- With this hand lever, the operator swings a wheel dresser through 45 degrees on a surface grinder.
- All distances are radial, from the axis of the dresser's upright shaft.
- The lever is held in a hub, 54 mm outside with a 30.1 mm bore, which turns freely round the shaft. The hub has a radial M12 hole.
- The shaft is 30 mm in diameter and has an upright keyway, 8 mm wide, with its floor 11 mm from the axis. The lever must turn the shaft by this keyway, yet let it slide up and down by 108 mm.
- A 40 mm ball knob with an M12 thread has its centre 111 mm out.
- Hand force: an estimated 50 N at the knob.
- Coolant mist, grit.
- 60 a year.

One turned piece serves as handle, fastening and driving dog. Its inner end is a round dog, 7.96 mm across, that slides in the 8 mm keyway. Because it is round, it fits the keyway at whatever angle the thread comes tight.

Next comes the M12 thread in the hub, then a collar that seats on the hub's outside. The collar fixes the depth: the dog's tip stops 11.3 mm from the axis, 0.3 mm short of the keyway's floor. Without it, the lever could be screwed in until it jammed the shaft.

An undercut of 9.4 mm lets the thread run out before the collar. It is the thinnest place outside the dog, and 50 N x 84 mm bends it with about 52 MPa, which C45 takes easily. At the dog, the hand's 5.6 N m becomes about 430 N.

The collar keeps the full 16 mm of the bright bar. The rest is turned down, with a 12 mm handle that ends in the knob's thread.

The part in OpenSCAD (millimetres):

```openscad
// Dresser lever.

$fn = 96;

RUN = 0.04;
LEAD_IN = 0.5;
DRESSER_DOG = [8, 11.3, 16];

d = DRESSER_DOG[0];
tip = DRESSER_DOG[1];
root = DRESSER_DOG[2];

// A shaft along z from start; each step is [diameter, the z where it ends]. Its free ends are chamfered.
module stepped(start, steps, edge = LEAD_IN) {
    last = len(steps) - 1;
    r0 = steps[0][0] / 2;
    r1 = steps[last][0] / 2;
    end = steps[last][1];

    rotate_extrude()
        polygon(concat(
            [[0, start], [r0 - edge, start], [r0, start + edge]],
            [for (i = [0 : last - 1], j = [i, i + 1]) [steps[j][0] / 2, steps[i][1]]],
            [[r1, end - edge], [r1 - edge, end], [0, end]]
        ));
}

// screwed home on its collar, so that its dog slides in the shaft's keyway
stepped(tip, [[d - RUN, root], [12, 24.5], [9.4, 27], [16, 32], [12, 110]]);
```
